Two 6207 bearings (35 × 72 × 17 mm) carry the overhung shaft of a hose reel, with a 4 mm spacer between their inner rings. They need a housing that fits an 84 mm bore in an 8 mm steel plate and is held by six M6 screws on a 112 mm circle, entering from the side away from the plate. On that side, either a turning part passes 10 mm away or a flat cap of 135 mm diameter lies on the housing, and the same six screws, longer, pass through both. One bearing can see about 15 kN for a moment. The inner rings slide on the shaft. It rains on the machine; 120 housings a year.

The bearings' outer rings have to be held firmly, because the inner ones slide. Both seats are bored to 71.98 mm for a press fit, one from each end, in a body 38 mm long: two bearings and the spacer.

Each seat is 17.1 mm deep. The rib left between them therefore stays 0.1 mm clear of each outer ring, and the spacer alone sets the distance.

Aluminium 6061-T6 is strong enough, since 15 kN on a 72 × 17 mm seat is only 12 MPa, and it turns quickly. But over 72 mm it grows 0.00084 mm per degree more than the steel rings, so the 0.02 mm press fit of a seat bored at 20 °C is gone at about 44 °C, which a housing in the sun can reach. The press fit alone doesn't hold the outer rings then, so they are pressed in with retaining compound. Only the bearing's own friction tries to turn a ring: 0.5 × 0.0015 × 15 kN × 35 mm = 0.4 N m, and under 1 N m with the seals. Even 1 MPa of shear in the compound, on π × 72 × 15 = 3,400 mm² of seat, holds 3.4 kN × 36 mm = 120 N m. The 84 mm spigot leaves a 6 mm wall round the bearings.

An 8 mm flange of 135 mm diameter takes the screws. Their holes are countersunk, so the heads stay clear of the turning part. Under the cap the countersinks stay empty, and the face is flat for it. The flange is powder coated. The spigot and the bores are masked: the spigot is 83.94 mm and has 0.03 mm of play a side in the plate, and a coat of 0.06 to 0.1 mm would keep it out. The seats stay bare for the press fit and the compound.

The part in FreeCAD (millimetres):

```python
"""Reel housing. The spigot and the bores are masked from the powder coat."""

from math import cos, radians, sin
import FreeCAD as App
import Part
from FreeCAD import Vector

CLEAR = {3: 3.4, 4: 4.5, 5: 5.5, 6: 6.6, 8: 9, 10: 11, 12: 13.5, 16: 17.5}
SUNK_HEAD = {5: 11.2, 6: 13.44, 8: 17.92}  # ISO 10642
BEARING_GRIP = 0.01
END_PLAY = 0.1  # a shoulder or spacer between two inner rings keeps each outer ring this far off its own shoulder


def polar(r, angle):
    return r * cos(radians(angle)), r * sin(radians(angle))


def circle_of(d, count, start=0):
    return [polar(d / 2, start + 360 * k / count) for k in range(count)]


DISC_D = 135
DISC_BOLTS = circle_of(112, 6)
HOUSING_D = 84
HOUSING_L = 38
HOUSING_FLANGE = 8


def turned(profile):
    """The (r, z) profile revolved about z."""
    points = [Vector(r, 0, z) for r, z in profile]
    face = Part.Face(Part.makePolygon(points + points[:1]))
    return face.revolve(Vector(0, 0, 0), Vector(0, 0, 1), 360)


def sunk_holes(points, d, depth):
    mouth, r = SUNK_HEAD[d] / 2, CLEAR[d] / 2
    tool = turned([(0, 0), (mouth, 0), (r, mouth - r), (r, depth), (0, depth)])
    return [tool.translated(Vector(x, y, 0)) for x, y in points]


REEL_HOUSING_BODY = [(HOUSING_D / 2 - 1, HOUSING_L), (HOUSING_D / 2 - 0.03, HOUSING_L - 1), (HOUSING_D / 2 - 0.03, HOUSING_FLANGE), (DISC_D / 2, HOUSING_FLANGE)]
REEL_HOUSING_RIM = [(DISC_D / 2 - 0.5, 0), (DISC_D / 2, 0.5)]
REEL_SEAT_R, REEL_BEARING_W = 72 / 2 - BEARING_GRIP, 17  # seat of a 6207 bearing, pressed in with retaining compound
REEL_BORE = [(36.5, 0), (REEL_SEAT_R, 1), (REEL_SEAT_R, REEL_BEARING_W + END_PLAY), (32.5, REEL_BEARING_W + END_PLAY)]
REEL_BORE_FAR = [(r, HOUSING_L - z) for r, z in REEL_BORE]

part = turned(REEL_HOUSING_BODY + REEL_HOUSING_RIM[::-1] + REEL_BORE + REEL_BORE_FAR[::-1])
part = part.cut(sunk_holes(DISC_BOLTS, 6, HOUSING_FLANGE))

result = part
Part.show(result)
```
